- A light snap that keeps the lid of a robot's battery housing from rattling. Separate hooks hold the lid when the robot is lifted.
- Datum: the seam between lid and housing. Their outer walls are flush and upright.
- Lid: 2 mm wall with two M2 holes, 4 and 13 mm above the seam.
- Housing: a stud 7 mm below the seam, 3.4 mm across at its root, 0.8 mm high, with 45 degree flanks.
- Closes by pushing the lid down; lets go at about 5 N.
- One of the two drops through a slot 10 mm wide that reaches 3.2 mm out from the wall.
- Ten a year, used indoors and in dry tunnels.

A flat strip does the whole job: screwed to the lid, it bends outward by the stud's 0.8 mm and springs back with its hole over the stud. It is PETG printed flat, so that it bends along its layers and not across them.

The strip is 8 mm wide, to pass the 10 mm slot, and 1.2 mm thick. From the lower screw to the stud is 11 mm. With a modulus of 2 GPa the spring force is 3 x 2,000 x 1.15 x 0.8 / 11³ = 4 N; friction of 0.1 to 0.2 on the 45 degree flank brings the pull to 5 to 6 N. The strain is 1.5 x 1.2 x 0.8 / 11² = 1.2 %.

The stud's hole is 3.6 mm, 0.1 mm clear all round. The ends have 3 mm corners, and the length of 27 mm leaves 3.5 mm beyond each outer hole's centre.

CAD program (build123d, mm):

```python
"""Latch link, drawn flat: y = 0 is the seam, with the lid toward +y, and z = 0 is the walls' outer face.
Screwed to the lid; its lowest hole springs over a stud of the housing, and about 5 N pull it off the stud's 45 degree flank."""

from build123d import *

M2_CLEAR = 2.3
LATCH_W = 8
LATCH_L = 27
LATCH_T = 1.2
LATCH_SCREWS = (4, 13)
STUD_Z = -7
STUD_D = 3.4

with BuildPart() as part:
    with BuildSketch():
        with Locations((0, (LATCH_SCREWS[-1] + STUD_Z) / 2)):
            RectangleRounded(LATCH_W, LATCH_L, 3)
        with Locations(*[(0, z) for z in LATCH_SCREWS]):
            Circle(M2_CLEAR / 2, mode=Mode.SUBTRACT)
        with Locations((0, STUD_Z)):
            Circle(STUD_D / 2 + 0.1, mode=Mode.SUBTRACT)
    extrude(amount=LATCH_T)

result = part.part
```
